Needed: 200 driving wheels a year for a toy locomotive on block track. Distances are in mm from the vehicle's centreline.
1. Shaft: acetal, 5.4 across with flats 3.7 apart, from a shoulder at 10.4 to its end at 18.5. The end has a pilot for a 2 x 10 screw. Stall torque is 0.08 N m.
2. Tyre: rubber, 32 across, 7 wide, bore 23.2 unstretched, with six round keys, 2.4 across, centred on a 24 circle.
3. Track: strip from 16 to 26.6, 16 below the axis. A guide rail leans from 16 at strip level to 14.6 at 6 above, and must not touch the rubber.
4. Half bearing above the shaft: radius 5.2, out to 15.6. When a child leans on the tail it must press on the wheel with up to 150 N and spare the shaft.
5. Wheel well: 16 to 28.4.

The hub does two jobs. Inside, a socket 3.8 mm across its flats takes the torque, and the end screw draws the hub against the shaft's shoulder; 0.3 mm stays free at the shaft's end so that it can. Outside, the hub is 10 mm across and runs 0.2 mm under the half bearing, which loads it directly when a child leans on the toy. A bearing that ends at 15.6 does not spare the shaft: the tyre's middle is at 22.5, 6.9 mm beyond that end, so 150 N bends the shaft with 1.0 N m, up to 100 MPa across its flats, and acetal yields at about 65. Before the toy is made, the half bearing must therefore reach out to 22.5 with a wall of 3 mm, which I ask of the chassis's designer. The wheel has a recess for it round the hub, 17.2 mm across and 5.8 mm deep from the inner face. This leaves the bearing 0.4 mm of room round its outside and 0.5 mm at its end. The 150 N then has no lever on the shaft. Only the hub's rise to the bearing still bends it: about 0.3 mm with the bearing's own give, 12.1 mm from the shoulder, tilts the 8.1 mm of shaft in the socket by 0.025, which takes about 0.5 N m, or 48 MPa, while the flats lie level. With the flats upright the same bend would take 1.0 N m, or 70 MPa, which is past yield. That way, though, the socket is 5.6 mm wide round a shaft of 5.4, and 0.2 mm of play over 8.1 mm lets the hub tilt by 0.025 before it bends the shaft. The socket must therefore not come out tight.

The rim is 24 mm, so the tyre sits stretched by about 3%. A bead 0.6 mm high keeps it on at the outside, and six grooves take its keys. At the inside a 30.4 mm flange, coned at its edge, meets the guide rail before the rubber can, yet stays 0.8 mm clear of the strip.

I print it in PLA on its outer face, with thick walls round the socket and support under the flange. The screw's head seats 4 mm deep.

CAD program (FreeCAD, mm):

```python
"""Rear wheel. Outer face on z = 0, which is 27 from the vehicle's centreline; z runs toward the centreline. The tyre lies between a bead and a coned flange, which meets the guide rail 1 before the rubber can."""

import math
import FreeCAD as App
import Part
from FreeCAD import Vector

PLAY = 0.2  # room for the shaft in its socket: half of it across the flats, one and a half times at the end
LEAD_IN = 0.4
LONG = (2, 10, 3.8, 1.66)
SMALL_CLEAR = 2.4
WHEEL_W = 9.8
WHEEL_X = 27
RIM_D, FLANGE_D, BEAD_W, BEAD, HUB_D = 24, 30.4, 1, 0.6, 10
RECESS = (17.2, 5.8)  # width, and depth from the inner face: takes the half bearing, 16.4 across, that reaches over the hub to the tyre's middle
CONE = (2, 1)  # height and width of the guiding cone at the flange's inner edge
TYRE_W = 7
TYRE_KEYS = 6
KEY_D = 2.4
WHEEL_SCREW_SINK = 4
SPOKE_HOLE_D, SPOKE_HOLE_R, SPOKE_HOLES = 3.6, 8.2, 6
SHAFT_D = 5.4
SHAFT_FLATS = 3.7
SHAFT_L = 37
SHAFT_SHOULDER = 10.4


def bore(d, depth, lead_in=LEAD_IN):
    """A hole with a chamfered mouth."""
    return Part.makeCylinder(d / 2, depth).fuse(Part.makeCone(d / 2 + lead_in, d / 2, lead_in))


def ring(d, radius, count, height, start_angle=0):
    """Upright cylinders spaced evenly round the axis."""
    angles = [math.radians(start_angle + i * 360 / count) for i in range(count)]
    return [Part.makeCylinder(d / 2, height, Vector(radius * math.cos(a), radius * math.sin(a), 0)) for a in angles]


hub, floor = WHEEL_X - SHAFT_SHOULDER, WHEEL_X - SHAFT_L / 2 - 1.5 * PLAY  # the end screw draws the hub against the shoulder
r, flange, edge = RIM_D / 2, FLANGE_D / 2, BEAD_W + TYRE_W
recess, web = RECESS[0] / 2, WHEEL_W - RECESS[1]  # the hub's foot on the web stays short of the bearing's end

rim = [(r, 0), (r + BEAD, BEAD), (r + BEAD, BEAD_W), (r, BEAD_W), (r, edge), (flange, edge), (flange, WHEEL_W - CONE[1]), (flange - CONE[0], WHEEL_W)]
section = [(0, 0), *rim, (recess, WHEEL_W), (recess, web), (HUB_D / 2 + LEAD_IN, web), (HUB_D / 2, web + LEAD_IN), (HUB_D / 2, hub - LEAD_IN), (HUB_D / 2 - LEAD_IN, hub), (0, hub)]
profile = Part.Face(Part.makePolygon([Vector(x, 0, z) for x, z in section + section[:1]]))
part = profile.revolve(Vector(0, 0, 0), Vector(0, 0, 1), 360)

# Grooves for the tyre's keys
for groove in ring(KEY_D, r, TYRE_KEYS, edge):
    part = part.cut(groove)
for hole in ring(SPOKE_HOLE_D, SPOKE_HOLE_R, SPOKE_HOLES, WHEEL_W + 1, 180 / SPOKE_HOLES):
    part = part.cut(hole)

# Socket for the gearbox shaft's two flats, and the end screw's hole
flats = SHAFT_FLATS + PLAY / 2
socket = Part.makeCylinder((SHAFT_D + PLAY) / 2, hub, Vector(0, 0, floor))
socket = socket.common(Part.makeBox(flats, HUB_D, hub, Vector(-flats / 2, -HUB_D / 2, floor)))
part = part.cut(socket).removeSplitter()
mouth = [e for e in part.Edges if e.CenterOfMass.z > hub - 1e-4 and e.Length < HUB_D]
part = part.makeChamfer(LEAD_IN, mouth)
part = part.cut(Part.makeCylinder(SMALL_CLEAR / 2, floor))
part = part.cut(bore(LONG[2] + 1, WHEEL_SCREW_SINK))

result = part.removeSplitter()
Part.show(result)
```
